A machine column has a sheet cover with a window in its rear wall. A removable panel must lie flush in that window, and this part holds it from behind.

All sizes are from the window's centre.

- Window: 254 mm wide, 394 mm high, in 2 mm steel sheet.
- Panel: 2 mm thick, 0.6 mm smaller than the window all round. It has four holes for M4 screws at ±118 mm across and ±155 mm up and down.
- The panel carries a fan and its housing, about 3 kg in all.
- The wall is flat behind the window for 284 mm of width, from one side wall of the cover to the other, and for 430 mm of height; above and below that it bends.
- Hands and tools must reach through when the panel is off.
- The screws are worked from outside only.
- Quantity: 60 a year.

To bring the panel flush, its support must lie directly on the back of the wall. A flat frame does this, laser-cut from 2 mm DC01 like the wall, so that both weld alike.

The outside is 270 × 410 mm. That laps the wall by 8 mm all round for the weld, and ends before the side walls and the wall's bends. The opening is 218 × 358 mm with R10 corners, which leaves an 18 mm ledge in sight for the panel to rest on and still lets an arm through. Left sharp from the laser, the opening's edges could cut that arm, so they are broken by 0.3 mm on both faces before the frame is welded in; the four nut holes stay sharp, as the nuts need them.

Four 5.4 mm holes take self-clinching M4 nuts. They sit in the middle of the ledge, 9 mm from the opening and 9 mm from the window's edge. The nuts stay put while the screws are turned from outside. The 3 kg hang on four screws, so strength does not decide the sheet.

CAD program (CadQuery, mm):

```python
"""Back ledge."""

import cadquery as cq

SHEET = 2
EDGE_BREAK = 0.3
BACK_WINDOW = (254, 394)
LEDGE = 18
CLINCH = {3: (4.2, 6.3, 1.5), 4: (5.4, 7.9, 2), 5: (6.4, 8.7, 2)}  # shank, body, height

window = BACK_WINDOW
lap = 8
opening_w, opening_h = window[0] - 2 * LEDGE, window[1] - 2 * LEDGE

opening = cq.Workplane("XY").rect(opening_w, opening_h).extrude(-SHEET).edges("|Z").fillet(10)

frame = (
    cq.Workplane("XY")
    .rect(window[0] + 2 * lap, window[1] + 2 * lap)
    .extrude(-SHEET)
    .edges("|Z")
    .fillet(3)
    .cut(opening)
)

opening_edges = cq.selectors.BoxSelector(
    (-opening_w / 2 - 1, -opening_h / 2 - 1, -SHEET - 1),
    (opening_w / 2 + 1, opening_h / 2 + 1, 1),
)
frame = frame.faces("|Z").edges(opening_edges).chamfer(EDGE_BREAK)  # arms reach through; the nuts' holes follow, and stay sharp

# Holes for self-clinching nuts.
frame = (
    frame.faces(">Z")
    .workplane(origin=(0, 0, 0))
    .rarray(window[0] - LEDGE, 310, 2, 2)
    .hole(CLINCH[4][0])
)

result = frame
```
